A turret carries a motor drive, a video switch and the foot of a camera mast on its left flank. They need a weatherproof cover that comes off sideways for service.

Take x outward from the turret's cheek, y from the turret's axis and z from the top of its base plate.

- The cheek carries a foam strip 3 mm thick, to be squeezed to 2 mm. Its outer edge is at y = ±124 and z = 213.
- The base plate is 18 mm thick. Its outer edge is at x = 115 and its ends at y = ±119; near the cheek, below x = 21, it spreads beyond them.
- The mast is 72 mm in diameter, centred at x = 58, y = 50. It stands 225 mm high and is already in place when the cover goes on.
- The video switch reaches x = 110.
- A separate apron will lie over the roof beside the mast, at z = 213.

Rain and knocks from rubble. Twelve a year.

The mast decides the shape. It stands taller than the roof, so a round hole could not pass it sideways. The roof instead has a slot 74 mm wide, open toward the cheek and rounded at its end, with 1 mm of room each side of the mast. The apron covers the slot between mast and cheek; the 1 mm gap round the mast's outer half is sealed at fitting with a bead of neutral-cure silicone, which doesn't attack aluminium.

The cover is laser-cut and bent from 2 mm 5052-H32, an alloy that folds without cracking. An outer wall, two ends and a roof leave the cheek side and the bottom open. The corners are closed and sealed before fitting.

The end walls and roof stop 2 mm from the cheek, so their edges press into the foam. Below, the walls lap the base plate's edge over its full 18 mm and shed water past the joint. The end skirts start at x = 21, because nearer the cheek the plate spreads into their way: its inside corner has a radius of 6.5 mm, which ends at x = 20.7. Skirts from x = 19 would foul it by 0.2 mm.

Between the foam and the skirts, each end stops 0.5 mm above the plate, which runs out beneath it. Rain could creep in there, so this gap too gets a bead of the silicone at fitting. For service the beads are cut before the cover is drawn off, and laid afresh when it is back.

Five M4 screws enter the base plate's edge from outside, three along the wall and one at each end.

The part in build123d (millimetres):

```python
"""Left box. Here x runs to the turret's right from its axis, and z up from the ground: the cheek's face is at x = -128, outward is -x, and the top of the base plate is at z = 659."""

from typing import NamedTuple
from build123d import *

X, Y, Z = Vector(1, 0, 0), Vector(0, 1, 0), Vector(0, 0, 1)
SIDES = (1, -1)  # right, left
METRIC = {3: (0.5, 3.4, 6.5, 5.5, 2.5), 4: (0.7, 4.5, 8.5, 7, 3), 5: (0.8, 5.5, 9.5, 8.5, 4), 6: (1, 6.6, 11, 10, 5),
          8: (1.25, 9, 14.5, 13, 6), 10: (1.5, 11, 17.5, 16, 8), 12: (1.75, 13.5, 20, 18, 10)}
FOAM_SET = 2
CARRIAGE_Z = 569
CARRIAGE_T = 18
CARRIAGE_TOP = CARRIAGE_Z + CARRIAGE_T
GEAR_W = 16
RING_W = 35
RING_Z = CARRIAGE_TOP + GEAR_W
SPIGOT_T = 3
BASE_Z, BASE_T = RING_Z + RING_W + SPIGOT_T, 18
BASE_TOP = BASE_Z + BASE_T
TURRET_X, TURRET_T = 110, 18
BOX_X, BOX_Y, BOX_TOP, BOX_T = 245, 121, 872, 2
MAST_AT = (-186, 50)
MAST_D = (72, 60, 48)
UP = (Align.CENTER, Align.CENTER, Align.MIN)
ADD, CUT = Mode.ADD, Mode.SUBTRACT


def facing(y):
    """Sketch plane with (x, z); its normal is -y."""
    return Plane.XZ.offset(-y)


def level(z):
    return Plane.XY.offset(z)


def outline(points):
    """A polygon; a third number rounds that corner, or chamfers it if it is negative."""
    with BuildSketch(mode=Mode.PRIVATE) as sketch:
        flat = [p[:2] for p in points]
        area = sum(a[0] * b[1] - a[1] * b[0] for a, b in zip(flat, flat[1:] + flat[:1]))
        Polygon(*(flat if area > 0 else flat[::-1]), align=None)
        for u, v, size in (p for p in points if len(p) > 2 and p[2]):
            corner = sketch.vertices().sort_by_distance((u, v, 0))[0]
            fillet(corner, size) if size > 0 else chamfer(corner, -size)
    return sketch.sketch


def folded(points, t, r):
    """The section of a sheet of thickness t that lies to the left of a line of points, bent with inside radius r."""
    ways = [(Vector(b) - Vector(a)).normalized() for a, b in zip(points, points[1:])]
    near, far = [], []
    for k, p in enumerate(points):
        a, b = ways[max(k - 1, 0)], ways[min(k, len(ways) - 1)]
        other, turn = Vector(p) + Z.cross(a + b) * (t / (1 + a.dot(b))), a.cross(b).Z
        radii = (r + t, r) if turn > 1e-6 else (r, r + t) if turn < -1e-6 else (0, 0)
        near.append((*p, radii[0]))
        far.append((other.X, other.Y, radii[1]))
    return outline(near + far[::-1])


def prism(plane, sketch, amount, mode=ADD):
    extrude(plane * sketch, amount, dir=plane.z_dir, mode=mode)


def block(x0, x1, y0, y1, z0, z1, mode=ADD):
    with Locations(((x0 + x1) / 2, (y0 + y1) / 2, (z0 + z1) / 2)):
        Box(abs(x1 - x0), abs(y1 - y0), abs(z1 - z0), mode=mode)


def toward(at, way):
    """A place whose z axis points along way."""
    return Plane(Vector(at), z_dir=way).location


def rounds(points, way, d, length, mode=ADD):
    with Locations(*(toward(p, way) for p in points)):
        Cylinder(d / 2, length, align=UP, mode=mode)


def holes(points, way, d, depth):
    rounds(points, way, d, depth, CUT)


def sinks(points, way, d, depth):
    """90 degree countersinks, d across at the face."""
    with Locations(*(toward(p, way) for p in points)):
        Cone(d / 2, d / 2 - depth, depth, align=UP, mode=CUT)


class Bolts(NamedTuple):
    """A pattern of screws: where they enter the first piece, the way of their shanks, and how much they pass before the thread."""
    size: int
    length: int
    grip: float
    points: list
    way: Vector
    kind: str = "ISO4762"
    sunk: bool = False

    @property
    def sink(self):
        return self.size + 0.5 if self.sunk else 0

    def at(self, depth):
        return [Vector(p) + self.way * depth for p in self.points]

    def mirrored(self):
        return self._replace(points=[(-Vector(p).X, Vector(p).Y, Vector(p).Z) for p in self.points], way=Vector(-self.way.X, self.way.Y, self.way.Z))

    def both(self):
        return self, self.mirrored()

    def seen_from(self, place):
        """The same screws in the coordinates of a piece that stands at place."""
        back = place.inverse()
        return self._replace(points=[(back * Pos(Vector(p))).position for p in self.points], way=(back * Pos(self.way)).position - back.position)

    def threads(self):
        """The tapped holes, as a bought unit lists them."""
        ends = zip(self.at(self.grip), self.at(self.sink + self.length + 2))
        return [{"male": False, "d": self.size, "pitch": METRIC[self.size][0], "from": list(a), "to": list(b)} for a, b in ends]


def clear(*patterns):
    """The clearance holes of screws, with their counterbores or countersinks."""
    for b in patterns:
        _, hole, counterbore, _, _ = METRIC[b.size]
        holes(b.points, b.way, hole, b.grip)
        if b.sunk:
            holes(b.points, b.way, counterbore, b.sink)
        if b.kind == "ISO10642":
            sinks(b.points, b.way, 2.24 * b.size + 0.1, (2.24 * b.size + 0.1 - hole) / 2)


TURRET_OUT = TURRET_X + TURRET_T
WING_Y = BOX_Y - BOX_T
BOX_BOLTS = Bolts(4, 10, BOX_T, [(BOX_X, y, BASE_Z + BASE_T / 2) for y in (-90, 0, 90)], -X, "ISO7380")
BOX_END_BOLTS = [Bolts(4, 10, BOX_T, [(180, s * BOX_Y, BASE_Z + BASE_T / 2)], Y * -s, "ISO7380") for s in SIDES]


def turret_box(side):
    """Its corners are closed, and sealed before it is fitted. Its skirts start clear of the base plate's inside corners."""
    bend, inner = 2 * BOX_T, TURRET_OUT + FOAM_SET
    prism(level(BASE_Z), folded([(side * x, side * y) for x, y in ((TURRET_OUT + 21, -BOX_Y), (BOX_X, -BOX_Y), (BOX_X, BOX_Y), (TURRET_OUT + 21, BOX_Y))], BOX_T, BOX_T), BOX_TOP - bend - BASE_Z)
    for s in SIDES:
        block(side * inner, side * (BOX_X - bend), s * WING_Y, s * BOX_Y, BASE_TOP + 0.5, BOX_TOP)  # the gap under it is sealed at fitting
    prism(facing(BOX_Y - bend), folded([(side * x, z) for x, z in ((BOX_X, BOX_TOP - 20), (BOX_X, BOX_TOP), (inner, BOX_TOP))][::side], BOX_T, BOX_T), 2 * (BOX_Y - bend))
    block(side * inner, side * (BOX_X - bend), 0.3 - WING_Y, WING_Y - 0.3, BOX_TOP - BOX_T, BOX_TOP)
    clear(*(b if side > 0 else b.mirrored() for b in (BOX_BOLTS, *BOX_END_BOLTS)))


(x, y), r = MAST_AT, MAST_D[0] / 2 + 1
with BuildPart() as box:
    turret_box(-1)
    prism(level(BOX_TOP), outline([(-TURRET_OUT, y - r), (-TURRET_OUT, y + r), (x - r, y + r, r - 0.5), (x - r, y - r, r - 0.5)]), -BOX_T, CUT)

result = box.part
```
